- What it does: front of a toy car's body, with a character's face; it carries two tinted eye windows and a nose.
- Datum: middle of the axle, x sideways, y rearward, z up.
- Rear edge, seen from the side (y, z): (-24.3, 12.5), (-23.6, 0), (-24.7, -20.2), (-29, -21), (-30.5, -26). The other shells start 0.1 mm behind it. Below the last point it runs on toward (-31.5, -45). The top edge rises forward from (-24.3, 12.5) toward (-60, 16.1), and the upper shell starts 0.1 mm above it.
- Two posts of the lower shell at (±32.4, -21.4), tops at z = -8.2, with 1.35 mm pilot holes open upward.
- Nose: 20 mm across at its widest, with a 25 degree conical back, centred at (0, -41.7, -15.2) and pointing 22 degrees down.
- Eye lamps on x = ±18.7, z = -10.3, behind the windows.
- Room: within 46 mm of the middle plane (tyres beyond) and 52 mm of the axle line. The tyres reach 57.5 mm, so they meet a flat wall first.
- Dry indoor use, drops and knocks.
- Quantity: 100,000 a year.

Nearly every opening and recess looks forward: eyes, brows, nostrils, nose seat and cheek intakes. The shell is therefore moulded in ABS and drawn forward, with the openings shut off between the mould halves. The tyres take a flat wall first, but they stand 94 mm apart, and a chair leg passes between them and strikes the face. At its top speed of 2.3 m/s the 181 g car brings 0.5 J (0.181 x 2.3² / 2); ABS 1.15 mm thick takes a few joules, so the skin is enough for knocks.

The nose sits in a conical seat that matches its 25 degree back, so it centres itself. The eye openings follow the windows' outlines, and the windows are glued from behind, which keeps the glue out of sight.

Two tabs, 3.8 mm wide and 0.95 mm thick, reach back over the lower shell's posts and take 1.7 mm screws from above. Their holes stand across the draw, so the mould has two small slides; these are the only ones. Grooves in the temples are 0.4 mm deep, about a third of the wall.

The part in CadQuery (millimetres):

```python
"""Face shell."""

import math
import cadquery as cq

PIN_DRAFT = 0.6
WALL = 0.95
SMALL_HOLE = 1.9
FACE = [(18, 41.5, -45.3, 12, -5, 2.2, 2), (8, 42, -46.7, 12, -5, 2.2, 2), (-3, 41.2, -46.2, 12, -5, 2.2, 2), (-11, 40, -44.7, 12, -5, 2.15, 2),
        (-19, 38, -41.6, 12, -5, 2.2, 2), (-25, 35, -37.6, 12, -5, 2.3, 2), (-30, 30, -32.2, 12, -5, 2.4, 2), (-34, 23, -25, 12, -5, 2.4, 2)]
FACE_EDGE = [(-60, 16.1), (-24.3, 12.5), (-23.6, 0), (-24.7, -20.2), (-29, -21), (-30.5, -26), (-31.5, -45), (-60, -45)]  # seam, seen from the side
FACE_WALL, GROOVE_DEPTH = 1.15, 0.4
EYE = [[(27.2, -2.6), (21.6, -5.5), (16.7, -8.9), (13.7, -13.2), (13, -19.1)], [(13, -19.1), (16, -16.7), (20, -13.1), (23.8, -9.6), (25.2, -7.6), (26.1, -5.4), (27.2, -2.6)]]
BROW = [[(10.3, -7), (12.4, -5.8), (14.3, -5.4), (14.8, -6.3), (13.8, -8), (12.1, -9.6)], [(12.1, -9.6), (10.3, -7)]]
NOSTRIL = [(10.3, -22.6), (11.2, -24.7), (8.8, -24.7)]
MIC_SLOT_Z, MIC_SLOT = -4.1, (2.6, 1)
TEMPLE_WINDOW = [(30.8, 11.6), (33.3, 11.4), (33.3, 8.5), (31, 7.8)]
TEMPLE_RECESS = [(29.4, 7.4), (29.4, 11.2), (30.1, 12.1), (34.9, 12.1), (35.2, 9.8), (31, 7.1)]
TEMPLE_GROOVE_AT, TEMPLE_GROOVE_PITCH, TEMPLE_GROOVE, TEMPLE_GROOVE_ANGLE = (21.8, 6), 2.6, (5.6, 1.4), 79
TEMPLE_STRIP, TEMPLE_STRIP_H, DIMPLE_AT, DIMPLE_D = (-25.7, -1), 0.5, (16.8, 0.5), 0.9  # strip: front, lower end
TEMPLE_LINE = [(20.1, -0.7), (28.1, 0.7), (31.5, 6.7), (36.6, 5.7), (36.6, 5.2), (31.8, 6.1), (28.4, 0.2), (20.1, -1.2)]
INTAKE_FRONT = [(15, -20), (35, -20), (41, -8.9), (41, -7.1), (38.6, -3), (24, -3), (24, -9)]
INTAKE_REAR = [(15, -20.5), (35.6, -20.5), (41.8, -7.9), (41.8, -6.1), (39.2, 2), (24, -1), (24, -9)]
INTAKE_Y, INTAKE_LIP, INTAKE_FLOOR = (-38, -23), [(10, -37.7), (45, -33.9), (45, -45), (10, -45)], -25.9
INTAKE_CELLS = [[(20, -4), (37.7, -4), (39.5, -8), (37.9, -11.2), (20, -11.2)], [(13, -12.5), (37.3, -12.5), (34.2, -18.8), (13, -18.8)]]
NOSE_AT, NOSE_TILT, NOSE_D, NOSE_CONE = (0, -41.7, -15.2), 22, 20, 25
FACE_TAB, FACE_TAB_Z, FACE_TAB_W = (32.4, -21.4), -8.2, 3.8


def slope(height, draft):
    return abs(height) * math.tan(math.radians(draft))


def front_plane(y):
    """A workplane of x, z at y, facing forward."""
    return cq.Workplane("XZ", origin=(0, y, 0))


def evened(levels, count=13):
    """Levels at even steps, on curves through the given ones that never overshoot them."""
    steps = [math.hypot(b[0] - a[0], max(abs(v - u) for u, v in zip(a[1:4], b[1:4]))) for a, b in zip(levels, levels[1:])]
    rates = [[(v - u) / h for u, v in zip(a, b)] for a, b, h in zip(levels, levels[1:], steps)]
    slopes = [rates[0], *([2 * p * q / (p + q) if p * q > 0 else 0 for p, q in zip(a, b)] for a, b in zip(rates, rates[1:])), rates[-1]]
    count, out = min(count, 2 * len(levels) - 1), []
    for i in range(count):
        s, k = i * sum(steps) / (count - 1), 0
        while k < len(steps) - 1 and s > steps[k]:
            s, k = s - steps[k], k + 1
        t, h = s / steps[k], steps[k]
        out.append([(1 + 2 * t) * (1 - t) ** 2 * a + t * (1 - t) ** 2 * h * p + t * t * (3 - 2 * t) * b + t * t * (t - 1) * h * q
                    for a, b, p, q in zip(levels[k], levels[k + 1], slopes[k], slopes[k + 1])])
    return out


def ring(z, half, front, rear, widest, full_front, full_rear):
    """24 points round one level."""
    points = []
    for way, depth, power in ((1, rear - widest, full_rear), (-1, front - widest, full_front)):
        turns = [k * math.pi / 200 for k in range(201)]
        fine = [cq.Vector(way * half * math.copysign(abs(math.cos(t)) ** (2 / power), math.cos(t)), widest + depth * abs(math.sin(t)) ** (2 / power), z) for t in turns]
        run = [0]
        for a, b in zip(fine, fine[1:]):
            run.append(run[-1] + (b - a).Length)
        for k in range(12):
            s = run[-1] * k / 12
            i = sum(r <= s for r in run) - 1
            points.append(fine[i] + (fine[i + 1] - fine[i]) * ((s - run[i]) / (run[i + 1] - run[i])))
    return points


def normals_of(rings, k):
    points, below, above = rings[k], rings[max(k - 1, 0)], rings[min(k + 1, len(rings) - 1)]
    up = math.copysign(1, rings[-1][0].z - rings[0][0].z)
    return [((points[(i + 1) % 24] - points[i - 1]).cross(above[i] - below[i]) * up).normalized() for i in range(24)]


def sunk(rings, k, wall):
    """Ring k moved in by the wall, square to the surface, and kept level."""
    normals = normals_of(rings, k)
    drop = wall * (math.copysign(1, rings[-1][0].z - rings[0][0].z) if k == len(rings) - 1 else sum(n.z for n in normals) / 24)
    return [p - cq.Vector(n.x, n.y, 0) * ((wall - drop * n.z) / (1 - n.z**2)) - cq.Vector(0, 0, drop) for p, n in zip(rings[k], normals)]


def lofted(rings):
    wires = []
    for points in rings:
        halves = []
        for way, half in ((1, points[:13]), (-1, points[12:] + points[:1])):
            step = way * (half[1] - half[0]).Length
            halves.append(cq.Edge.makeSpline(half, tangents=[cq.Vector(0, step, 0), cq.Vector(0, -step, 0)], parameters=list(range(13)), scale=False))
        wires.append(cq.Wire.assembleEdges(halves))
    return cq.Workplane(obj=cq.Solid.makeLoft(wires))


def stack(levels, wall=0):
    """A smooth body through its levels; with a wall, the room inside it."""
    rings = [ring(*level) for level in evened(levels)]
    return lofted([sunk(rings, k, wall) for k in range(len(rings))] if wall else rings)


def face_skin():
    bare = stack(FACE)
    x, z = TEMPLE_GROOVE_AT
    high, wide = TEMPLE_GROOVE
    lean = high / 2 / math.tan(math.radians(TEMPLE_GROOVE_ANGLE))
    outlines = [[(x + k * TEMPLE_GROOVE_PITCH + a * wide / 2 + b * lean, z + b * high / 2) for a, b in ((-1, -1), (1, -1), (1, 1), (-1, 1))] for k in range(3)]
    marks = front_plane(-50).moveTo(*DIMPLE_AT).circle(DIMPLE_D / 2)
    for outline in (*outlines, TEMPLE_LINE, TEMPLE_RECESS):
        marks = marks.polyline(outline).close()
    grooves = marks.extrude(-28).cut(bare.translate((0, GROOVE_DEPTH, 0)))

    front, low = TEMPLE_STRIP
    strip = (
        cq.Workplane("XY")
        .box(15, -23 - front, 16 - low, centered=False)
        .translate((30, front, low))
        .intersect(bare.translate((TEMPLE_STRIP_H, 0, 0)))
    )

    intake = (
        front_plane(INTAKE_Y[0])
        .polyline(INTAKE_FRONT).close()
        .workplane(offset=INTAKE_Y[0] - INTAKE_Y[1])
        .polyline(INTAKE_REAR).close()
        .loft(ruled=True)
        .cut(cq.Workplane("XY", origin=(0, 0, -30)).polyline(INTAKE_LIP).close().extrude(40))
    )
    for cell in INTAKE_CELLS:
        intake = intake.cut(
            cq.Workplane("ZX", origin=(0, INTAKE_Y[0], 0))
            .polyline([(v, u) for u, v in cell]).close()
            .extrude(INTAKE_FLOOR - INTAKE_Y[0], taper=1.5)
        )

    return (
        bare.cut(grooves)
        .cut(grooves.mirror("YZ"))
        .union(intake)
        .union(intake.mirror("YZ"))
        .union(strip)
        .union(strip.mirror("YZ"))
    )


def face_tab():
    x, y = FACE_TAB
    length = y + 2.2 + 36
    spread = 2 * slope(length, PIN_DRAFT)
    return (
        cq.Workplane("XZ", origin=(x, y + 2.2, FACE_TAB_Z + WALL / 2))
        .rect(FACE_TAB_W, WALL)
        .workplane(offset=length)
        .rect(FACE_TAB_W + spread, WALL + spread)
        .loft(ruled=True)
    )


def face_windows():
    slot = cq.Workplane("XZ", origin=(0, -50, MIC_SLOT_Z)).slot2D(*MIC_SLOT).extrude(-10)
    seat = (
        cq.Workplane(obj=cq.Solid.makeCone(NOSE_D / 2 - slope(3, NOSE_CONE), NOSE_D / 2 + slope(6, NOSE_CONE), 9, cq.Vector(0, 0, -3)))
        .rotate((0, 0, 0), (1, 0, 0), 90 + NOSE_TILT)
        .translate(NOSE_AT)
    )
    eye = front_plane(-50).spline(EYE[0]).spline(EYE[1]).close().extrude(-17)
    brow = front_plane(-50).spline(BROW[0]).spline(BROW[1]).close().extrude(-10)
    nostril = front_plane(-50).polyline(NOSTRIL).close().extrude(-17)
    temple = front_plane(-50).polyline(TEMPLE_WINDOW).close().extrude(-22.5)
    return [slot, seat, *(twin for window in (eye, brow, nostril, temple) for twin in (window, window.mirror("YZ")))]


def face_parting():
    """All that lies behind the edge of the face."""
    outline = [*FACE_EDGE[:-1], (FACE_EDGE[-2][0], -60), (20, -60), (20, 40), (FACE_EDGE[0][0] - 10, 40), (FACE_EDGE[0][0] - 10, FACE_EDGE[0][1] + 1)]
    return cq.Workplane("YZ").polyline(outline).close().extrude(70, both=True)


def face_tab_holes():
    x, y = FACE_TAB
    z = FACE_TAB_Z - 0.6
    return cq.Workplane("XY", origin=(0, 0, z)).pushPoints([(x, y), (-x, y)]).circle(SMALL_HOLE / 2).extrude(45 - z)


def make_face_shell():
    room = stack(FACE, FACE_WALL)
    face = face_skin().cut(room).cut(face_parting())
    for window in face_windows():
        face = face.cut(window)
    tab = face_tab().intersect(room.translate((0, -0.6, 0)))
    return face.union(tab).union(tab.mirror("YZ")).cut(face_tab_holes())


result = make_face_shell()
```
